This is the board that 11 mm steel balls roll on in a tabletop bagatelle; 10,000 a year, for rooms at 30 to 70 % humidity. Datum: x from the middle, y from the frame's front, z from the rolling face.

- Side walls 284 apart, far wall at y 442, all grooved 3 deep from z −6 to +0.2. Cross rail at y 52. Keep above z −10.
- Pockets: (−15,296), (−87,234), (57,234), (−63,172), (33,172), (−15,141); shield nails 12 either side.
- Drain: x −15, at the cross rail.
- Spinner nails (−63,280.5), (33,280.5); bell nail (−15,218.5).
- These 1.6 × 25 ring-shank nails stand 16 proud; about 100 deflecting nails, 1.6 × 20, stand 11.
- Cups, 17 across, 3.3 deep: x −111 and 81, y 296 and 172.
- Rail brads, 1.4: (110,102), (110,254), (−57,75), (−115,122), (21,75), (79,122).
- Arch, 0.5 strip, buried 3: crown radius 200 to 18° each side, then 115.
- Block screw, 3 × 20, from below: (132,67).

Solid wood this wide would swell by millimetres, so the board is plywood, routed, drilled and varnished.

Both nail lengths ask for the same depth: 25 − 16 = 20 − 11 = 9 mm. I make the board 9 mm thick and drill every pilot through, 1.3 mm for steel nails and 1.1 mm for brads. The walls' grooves take only 6 mm, so three edges are rebated from below to a tongue that reaches 2.8 mm into them. Measuring it from the rolling face keeps that face at the right height if the plywood varies.

Pocket holes are 14 mm, 3 mm over the ball. The drain is a 15 mm slot, open at the cross rail. Cups sit in blind holes 17.2 mm across and 3.5 mm deep, so their flanges lie 0.2 mm under the face and turn no ball away. The arch's kerf is 1 mm wide, which leaves room for glue. The block's screw is countersunk from below, clear of the balls underneath.

The model, in CadQuery:

```python
"""Playfield."""

from math import cos, radians, sin
import cadquery as cq

FIT = 0.2  # of wood in grooves and housings
WIDTH, LENGTH, WALL = 300, 450, 8
INSIDE = WIDTH / 2 - WALL
FIELD_T = 9
TONGUE_T = 6  # the playfield's edge is rebated to this, measured from its face, since plywood varies
FIELD_Y = 52  # near edge of the playfield, against the cross rail
HOUSING = 3
NAIL_PILOT = 1.3
BRAD_PILOT = 1.1
SCREW_HEAD = 6
SCREW_HOLE = 3.2
GRID_X, GRID_Y, COLUMN, ROW = -15, 358, 12, 15.5


def grid(column, row):
    return GRID_X + column * COLUMN, GRID_Y - row * ROW


PAIRED_NAILS = {0: (1, 3), 2: (0, 8), 3: (1, 7, 9), 4: (6,), 5: (7, 9), 6: (0, 2, 6, 8), 7: (1, 3, 9), 9: (3, 9),
                10: (2, 4, 6, 8), 11: (1, 7, 9), 12: (0,), 13: (7, 9), 14: (3, 5)}  # row: columns on both sides
SINGLE_NAILS = [grid(9, 1), grid(-2, 13)]
WALL_NAIL_ROWS, WALL_NAIL_GAP = (4, 6, 8, 10, 12), 5  # under half a ball, so that none hangs at the wall
LANE_NAIL_ROWS, LANE_NAIL_COLUMN = (8, 10, 12), 10
ARC_R, ARC_STEP = 3 * COLUMN, 9.5
INNER_ARC_ROW, INNER_ARC_NAILS = 3, 8
OUTER_ARC_X, OUTER_ARC_Y, OUTER_ARC_START, OUTER_ARC_NAILS = 94, 300, 19, 7
POCKETS = [grid(0, 4), grid(-6, 8), grid(4, 12), grid(0, 14), grid(6, 8), grid(-4, 12)]
CUPS = [grid(column, row) for row in (4, 12) for column in (-8, 8)]
SPINNERS = [grid(-4, 5), grid(4, 5)]
BELL_AT = grid(0, 9)
POCKET_D = 14  # leaves three diameters of wood to the shield's nails
DRAIN_W, DRAIN_Y = 15, 60  # width of the drain and centre of its round end
RAIL_W = 8
LANE_W, LANE_RAIL_L, LANE_RAIL_NAILS = 28, 252, (-76, 76)
LANE_X = INSIDE - LANE_W / 2
LANE_RAIL_X, LANE_RAIL_Y = INSIDE - LANE_W - RAIL_W / 2, FIELD_Y + LANE_RAIL_L / 2
FUNNEL_X = -(LANE_W + RAIL_W) / 2  # midway between the left wall and the lane rail
FUNNEL_L, FUNNEL_ANGLE, FUNNEL_TOP_Y, FUNNEL_NAILS = 150, 39, 149, (-37.5, 37.5)
TIN = 0.5
SHIELD_HOLES = [(-COLUMN, 0), (COLUMN, 0)]
CUP_D = 17  # over the flange
CUP_H = 2.8
CUP_SEAT = CUP_H + TIN + FIT  # the flange stays under the board's face, so that it turns no ball away
SHEET = 0.5  # thickness of the arch
CROWN_R = 200
CROWN_ANGLE = 18
ARCH_FLAT = 1
ARCH_TAIL = 8
KERF_W, KERF_DEPTH = 2 * SHEET, 3  # the arch is bedded in a kerf of the playfield, in elastic glue
HAUNCH_R = (INSIDE - CROWN_R * sin(radians(CROWN_ANGLE)) - ARCH_FLAT * cos(radians(CROWN_ANGLE))) / (1 - sin(radians(CROWN_ANGLE)))
BLOCK_SCREW = (4, 15)


def polar(centre, radius, angle):
    return centre[0] + radius * cos(radians(angle)), centre[1] + radius * sin(radians(angle))


def field_nails():
    centre = grid(0, INNER_ARC_ROW)
    arcs = [polar(centre, ARC_R, k * ARC_STEP) for k in range(INNER_ARC_NAILS)]
    arcs += [polar((GRID_X + OUTER_ARC_X, OUTER_ARC_Y), ARC_R, 180 - OUTER_ARC_START - k * ARC_STEP) for k in range(OUTER_ARC_NAILS)]
    return ([grid(c, row) for row, columns in PAIRED_NAILS.items() for c in sorted({*columns, *(-c for c in columns)})]
            + arcs + [(2 * GRID_X - x, y) for x, y in arcs] + [polar(centre, ARC_R, 90)] + SINGLE_NAILS
            + [(WALL_NAIL_GAP - INSIDE, grid(0, row)[1]) for row in WALL_NAIL_ROWS]
            + [grid(LANE_NAIL_COLUMN, row) for row in LANE_NAIL_ROWS])


def funnel_place(side):
    """A funnel rail's place on the playfield: the tip of its far face meets the wall or the lane rail."""
    tip = cq.Location((FUNNEL_X + side * (INSIDE + FUNNEL_X), FUNNEL_TOP_Y, 0))
    turn = cq.Location((0, 0, 0), (0, 0, 1), side * FUNNEL_ANGLE)
    return tip * turn * cq.Location((-side * FUNNEL_L / 2, -RAIL_W / 2, 0))


FIELD_NAILS = field_nails()
SHIELD_NAILS = [(x + dx, y + dy) for x, y in POCKETS for dx, dy in SHIELD_HOLES]
RAIL_NAILS = [(LANE_RAIL_X, LANE_RAIL_Y + y) for y in LANE_RAIL_NAILS]
RAIL_NAILS += [(funnel_place(side) * cq.Location((x, 0, 0))).toTuple()[0][:2] for side in (-1, 1) for x in FUNNEL_NAILS]
FIELD_PILOTS = FIELD_NAILS + SHIELD_NAILS + SPINNERS + [BELL_AT]
FIELD_SCREW = (LANE_X + BLOCK_SCREW[0], FIELD_Y + BLOCK_SCREW[1])


def arch_kerf():
    """The arch's kerf: three arcs and two straight tails. The origin is under the crown, on the arch's outer face."""
    crown = (0, -CROWN_R)
    haunch = (INSIDE - HAUNCH_R,
              (CROWN_R - HAUNCH_R) * cos(radians(CROWN_ANGLE)) - ARCH_FLAT * sin(radians(CROWN_ANGLE)) - CROWN_R)
    joint = 90 - CROWN_ANGLE  # direction from both centres to the flat
    crown_in, haunch_in = CROWN_R - KERF_W, HAUNCH_R - KERF_W
    tail_y = haunch[1] - ARCH_TAIL
    return (
        cq.Workplane("XY", origin=(0, LENGTH - WALL, 0))
        .moveTo(0, 0)
        .threePointArc(polar(crown, CROWN_R, 90 - CROWN_ANGLE / 2), polar(crown, CROWN_R, joint))
        .lineTo(*polar(haunch, HAUNCH_R, joint))
        .threePointArc(polar(haunch, HAUNCH_R, joint / 2), polar(haunch, HAUNCH_R, 0))
        .lineTo(INSIDE, tail_y)
        .threePointArc((INSIDE - KERF_W / 2, tail_y - KERF_W / 2), (INSIDE - KERF_W, tail_y))
        .lineTo(*polar(haunch, haunch_in, 0))
        .threePointArc(polar(haunch, haunch_in, joint / 2), polar(haunch, haunch_in, joint))
        .lineTo(*polar(crown, crown_in, joint))
        .threePointArc(polar(crown, crown_in, 90 - CROWN_ANGLE / 2), (0, -KERF_W))
        .mirrorY()
        .extrude(-KERF_DEPTH)
    )


tongue = HOUSING - FIT
tongue_end = LENGTH - WALL + tongue
body_end = LENGTH - WALL - FIT

result = (
    cq.Workplane("XY")
    .moveTo(0, (FIELD_Y + tongue_end) / 2)
    .rect(2 * (INSIDE + tongue), tongue_end - FIELD_Y)
    .extrude(-TONGUE_T)
    # full thickness inside the rebate under three edges
    .moveTo(0, (FIELD_Y + body_end) / 2)
    .rect(2 * (INSIDE - FIT), body_end - FIELD_Y)
    .extrude(-FIELD_T)
    # the drain, open at the cross rail
    .moveTo(GRID_X, FIELD_Y)
    .slot2D(2 * (DRAIN_Y - FIELD_Y) + DRAIN_W, DRAIN_W, 90)
    .cutThruAll()
    .pushPoints(POCKETS)
    .circle(POCKET_D / 2)
    .cutThruAll()
    .pushPoints(FIELD_PILOTS)
    .circle(NAIL_PILOT / 2)
    .cutThruAll()
    .pushPoints(RAIL_NAILS)
    .circle(BRAD_PILOT / 2)
    .cutThruAll()
    .cut(arch_kerf())
    .pushPoints(CUPS)
    .hole(CUP_D + FIT, CUP_SEAT)
    .faces("<Z")
    .workplane(origin=(*FIELD_SCREW, -FIELD_T))
    .cskHole(SCREW_HOLE, SCREW_HEAD, 90)
)
```
